- Fills the gap between a robot's elbow bearing and the beam that it carries. The gap differs from arm to arm and is measured at assembly.
- Bearing side: an inner ring, 252 mm in bore and 311.9 mm outside, with twelve M10 threads on a 278 mm circle.
- Beam side: a flat-bottomed recess, 312.8 mm across.
- Nominal gap: 1 mm. Fitters need thinner and thicker ones at hand.
- The twelve screws clamp it, and the joint must not settle or rust, as the bearing's preload and the arm's accuracy depend on it.
- One in each arm, 400 a year, in mixed thicknesses.

Only the thickness changes from arm to arm, so the part should be a flat sheet whose outline never does. Stainless 304 is sold in fine steps of thickness, needs no paint that could creep under the screws, and doesn't rust in the joint.

I make it one closed ring, not loose washers. It bears on nearly the whole face of the bearing, and the fitter handles one piece. It is 312 mm outside, which drops into the recess, and 254 mm inside, so it never projects into the bearing's bore.

Twelve 11 mm holes clear the M10 screws and leave 6.5 mm of metal on the inside. The nominal ring is 1 mm thick. A laser cuts every thickness with the same program, so a mixed stock needs no tools.

CAD program (build123d, mm):

```python
"""Elbow shim."""

import math
from typing import NamedTuple
from build123d import *

METRIC = {3: (0.5, 2.5, 3.4, 5.5, 2.5, 6.5), 4: (0.7, 3.3, 4.5, 7, 3, 8), 5: (0.8, 4.2, 5.5, 8.5, 4, 10), 6: (1, 5, 6.6, 10, 5, 11),
          8: (1.25, 6.8, 9, 13, 6, 15), 10: (1.5, 8.5, 11, 16, 8, 18), 12: (1.75, 10.2, 13.5, 18, 10, 20),
          16: (2, 14, 17.5, 24, 14, 26), 20: (2.5, 17.5, 22, 30, 17, 33), 24: (3, 21, 26, 36, 19, 48)}
WAYS = {"+X": (1, 0, 0), "-X": (-1, 0, 0), "+Y": (0, 1, 0), "-Y": (0, -1, 0), "+Z": (0, 0, 1), "-Z": (0, 0, -1)}


def facing(way, x=0, y=0, z=0):
    """The plane through a point that looks along an axis."""
    return Plane((x, y, z), (0, 1, 0) if "X" in way else (1, 0, 0), WAYS[way])


def polar(radius, angle):
    return radius * math.cos(math.radians(angle)), radius * math.sin(math.radians(angle))


def ring(radius, count, start=0):
    return [polar(radius, start + 360 * k / count) for k in range(count)]


class Bolts(NamedTuple):
    """A screwed joint. The face looks toward the heads, which bear `grip` above it; the threads lie below it."""
    face: Plane
    spots: list
    size: int
    grip: float
    length: float
    fine: float = 0  # pitch, if it isn't the coarse one

    @property
    def pitch(self):
        return self.fine or METRIC[self.size][0]

    @property
    def core(self):
        return self.size - self.fine if self.fine else METRIC[self.size][1]

    @property
    def thread(self):
        return self.length - self.grip + 2 * self.pitch

    @property
    def drilled(self):
        return self.thread + 2 * self.pitch

    def on(self, plane):
        return self._replace(face=Plane(plane.location * self.face.location))

    def places(self, height=0):
        return [self.face.location * Pos(u, v, height) for u, v in self.spots]


class Support(NamedTuple):
    """A cross roller bearing that carries the motor-side beam, standing on z = 0."""
    bore: float
    split: float
    outside: float
    width: float
    y: float
    pilot: float
    outer_bolts: Bolts
    inner_bolts: Bolts


LINK_SHIM = 1
SUPPORTS = {"A2": Support(270, 350, 424, 46, 120, 370, Bolts(Plane.XY, ring(200, 16, 11.25), 8, 27, 40), Bolts(facing("+Z", z=46), ring(151, 12), 10, 34, 50)),
            "A3": Support(252, 312, 364, 38, 94, 326, Bolts(Plane.XY, ring(173, 16, 11.25), 6, 20, 30), Bolts(facing("+Z", z=38), ring(139, 12), 10, 34, 50))}


def make_plate(outline, thickness, *joints):
    with BuildPart() as plate:
        with BuildSketch():
            add(outline)
            for bolts in joints:
                with Locations(*bolts.spots):
                    Circle(METRIC[bolts.size][2] / 2, mode=Mode.SUBTRACT)
        extrude(amount=thickness)
    return plate.part


support = SUPPORTS["A3"]

result = make_plate(Face(Wire.make_circle(support.split / 2), [Wire.make_circle(support.bore / 2 + 1)]), LINK_SHIM, support.inner_bolts)
```
